Under an oven's floor lies a 500 °C heating element of 6.6 mm tube, which this part must enclose, support and let slide out to the rear. The floor's flat underside is 412 mm wide and ends 16 mm before an upright rear plate; the element's axis lies 10.6 mm below it, with cross runs 50 and 390 mm before the plate, between 60 and 170 mm each side of the middle. The part also carries the rear of the cavity, about 200 N with food, on the lower edge of a hatch in that plate, 414 mm wide and 18 mm high, whose lower edge is 17 mm below the floor; the element's 364 mm wide flange closes the middle of the hatch from behind.

The part has to be an oven-hot tray and a beam at once. I fold it from 0.6 mm DC01 steel, in its enamelling grade DC01EK, as a channel 381 mm wide inside and 17 mm deep, with outward feet that are welded to the floor. It is enamelled together with the cavity, and a 4.8 mm hole in the middle drains the enamel.

Four ribs, 2.4 mm high, run front to back at 115 mm from the middle. The element's cross runs slide and rest on them, clear of the flat sheet, and the ribs stiffen the tray against heat.

At the rear the bottom is cut back over 366 mm, which leaves room for the element's flange. The two remaining ends reach 5 mm past the plate's front face and stand on the hatch's edge. Each carries 100 N over the 16 mm from the floor's end: 1.6 Nm on a 17 x 0.6 mm wall, or about 55 MPa.

With two sides alone, the channel would leave the element open to the front, over 381 mm by 16 mm. So the bottom is folded up along its front edge into a wall 16 mm high and 378 mm wide, 26 mm clear of the element's front run. The wall ends 1 mm under the floor, and the slits at its two corners are under 2 mm wide.

At the rear a gap about 9 mm wide is left on each side of the element's flange, where the channel's ends stand on the hatch. Once the element is screwed on, a 25 mm cube of glass wool is squeezed into each gap. It swells again inside the flange, whose edge holds it, and ends over 20 mm short of the element's rear run.

The channel's top is open over the 16 mm between the floor's end and the plate. I ask the insulation's designer to bring the glass wool behind the cavity about 3 mm lower there, down on to the channel's feet, over a width of 408 mm. Without that, this opening stays.

CAD program (CadQuery, mm):

```python
"""Heater cover. The bottom element slides in on its ribs; its two rear ends stand in the rear plate and carry the cavity.
The origin is the middle of the tray's underside, with z up and y to the rear: the floor's underside lies at z = 17, the rear plate's front face at y = 207"""

import cadquery as cq

HANDS = (1, -1)
THIN = 0.6
EMBOSS = 2.4
CLEAR = 4.8
RIB = (180, 12, 5)
COVER_RIB_X = 115
COVER_RIB_Y = 100
COVER_W, COVER_H, COVER_L, COVER_OUT, HATCH_W = 380, 17, 424, 5, 364
LIP = 12
FRONT_W, FRONT_H = 378, 16  # ends 1 mm short of each side's bend, and 1 mm under the floor

x, y = COVER_W / 2, COVER_L / 2

hatch = (
    cq.Workplane("XY", origin=(0, y, 0))
    .box(HATCH_W + 2, 2 * COVER_OUT + 2, 4 * THIN)
    .edges("|Z")
    .fillet(2)
)
cover = cq.Workplane("XY").box(COVER_W, COVER_L, THIN, centered=(True, True, False)).cut(hatch)

# The folded side: up from the sheet, then out into a lip
wall = COVER_H - 4 * THIN
flange = (
    cq.Workplane("XZ")
    .moveTo(x + 3 * THIN + LIP, COVER_H)
    .hLine(-LIP)
    .tangentArcPoint((-2 * THIN, -2 * THIN))
    .vLine(-wall)
    .tangentArcPoint((-THIN, -THIN))
    .hLine(-1)
    .vLine(-THIN)
    .hLine(1)
    .tangentArcPoint((2 * THIN, 2 * THIN))
    .vLine(wall)
    .tangentArcPoint((THIN, THIN))
    .hLine(LIP)
    .close()
    .extrude(y, both=True)
)
cover = cover.union(flange).union(flange.mirror("YZ"))

# The front wall, folded up from the sheet between the sides
front = (
    cq.Workplane("YZ")
    .moveTo(1 - y, 0)
    .hLine(-1)
    .tangentArcPoint((-2 * THIN, 2 * THIN))
    .vLine(FRONT_H - 2 * THIN)
    .hLine(THIN)
    .vLine(2 * THIN - FRONT_H)
    .tangentArcPoint((THIN, -THIN))
    .hLine(1)
    .close()
    .extrude(FRONT_W / 2, both=True)
)
cover = cover.union(front)

# Ribs pushed out of the thin sheet, with walls at 45 degrees
length, width, radius = RIB
foot = (
    cq.Sketch()
    .rect(width + 2 * EMBOSS, length + 2 * EMBOSS)
    .vertices()
    .fillet(radius + EMBOSS)
)
hill = cq.Workplane("XY").placeSketch(foot).extrude(EMBOSS, taper=45)
for s in HANDS:
    for v in HANDS:
        rib = hill.translate((s * COVER_RIB_X, v * COVER_RIB_Y, 0))
        cover = cover.union(rib.translate((0, 0, THIN))).cut(rib)

# drains the enamel
result = cover.faces("<Z").workplane(origin=(0, 0, 0)).hole(CLEAR)
```
